A transistor package has to be pressed flat on a heat sink, through a thin thermal pad, for the life of a power supply. Three in each, so 300,000 a year.

Measured from the sink's face and its base (mm):
- The package is 15.8 wide and 5 thick, from 4.3 to 25.3 up, on a 0.25 pad that ends 27.2 up.
- Its leads come out at the bottom and carry about 400 V. The sink and this part are earthed; keep 2.5 from the leads.
- The sink has one M3 thread above each package, 30.8 up. The screw's washer is 5.5 across.
- The sink's top is at 33.6, and a cover lies at 34.4.
- Packages stand as close as 17.3 apart.
- Press with at least 20 N near the package's middle, also after the pad has settled.

A pad that settles needs a spring behind it, not just a tight screw. I stamp the clip from 0.5 hard 301 stainless, 10 wide, in a progressive die.

It has three runs: a flat tab under the screw, a shelf that steps out over the package's top, and a finger that comes down its front and touches it about 14 up. The finger's end is turned away so that it slides on without scraping. It stops 11.6 up, which leaves 7.3 of plastic above the leads.

The finger is bent 10° further than it sits. With about 11.9 of finger and 6.4 of shelf bending, the force is 193,000 x 0.104 x 0.175 / (11.9 x (11.9/3 + 6.4)), about 28 N. The stress is highest at the washer's edge, 13.9 above the touching point: 28 x 13.9 / 0.417, about 930 MPa, just under the 965 at which full-hard 301 yields. Inside radii are 2, four thicknesses. The 3.2 hole takes the M3 screw.

CAD program (CadQuery, mm):

```python
"""Device clip, drawn as it sits on the package; it is stamped with its finger bent 10 degrees further in."""

import cadquery as cq

SINK_H = 33.6
CLIP_Z = 30.8
CLIP_W = 10
CLIP_T = 0.5
CLIP_HOLE = 3.2
CLIP_PATH = [(-0.25, SINK_H + 0.2, 0), (-0.25, 26.1, 2), (-6.6, 26.1, 2), (-5.4, 14.2, 2), (-6.4, 11.6, 0)]


def bent_strip(path, thickness, width):
    points = [cq.Vector(x, z, 0) for x, z, _ in path]
    normals = [cq.Vector(0, 0, 1).cross(b - a).normalized() for a, b in zip(points, points[1:])]
    bends = list(zip(normals, normals[1:]))
    mitres = [normals[0]] + [(m + n) * (1 / (1 + m.dot(n))) for m, n in bends] + [normals[-1]]
    left = [p + m * (thickness / 2) for p, m in zip(points, mitres)]
    right = [p - m * (thickness / 2) for p, m in zip(points, mitres)]

    strip = (
        cq.Workplane("XZ")
        .polyline([(p.x, p.y) for p in left + right[::-1]])
        .close()
        .extrude(width / 2, both=True)
    )

    # round the inside of each bend first, then the outside
    for i, (m, n) in enumerate(bends, start=1):
        inner, outer = (left[i], right[i]) if m.cross(n).z > 0 else (right[i], left[i])
        radius = path[i][2]
        for corner, r in ((inner, radius), (outer, radius + thickness)):
            strip = (
                strip.edges("|Y")
                .edges(cq.selectors.NearestToPointSelector((corner.x, 0, corner.y)))
                .fillet(r)
            )
    return strip


clip = bent_strip(CLIP_PATH, CLIP_T, CLIP_W)
hole = cq.Workplane("YZ", origin=(0, 0, CLIP_Z)).circle(CLIP_HOLE / 2).extrude(-2 * CLIP_T)

result = clip.cut(hole)
```
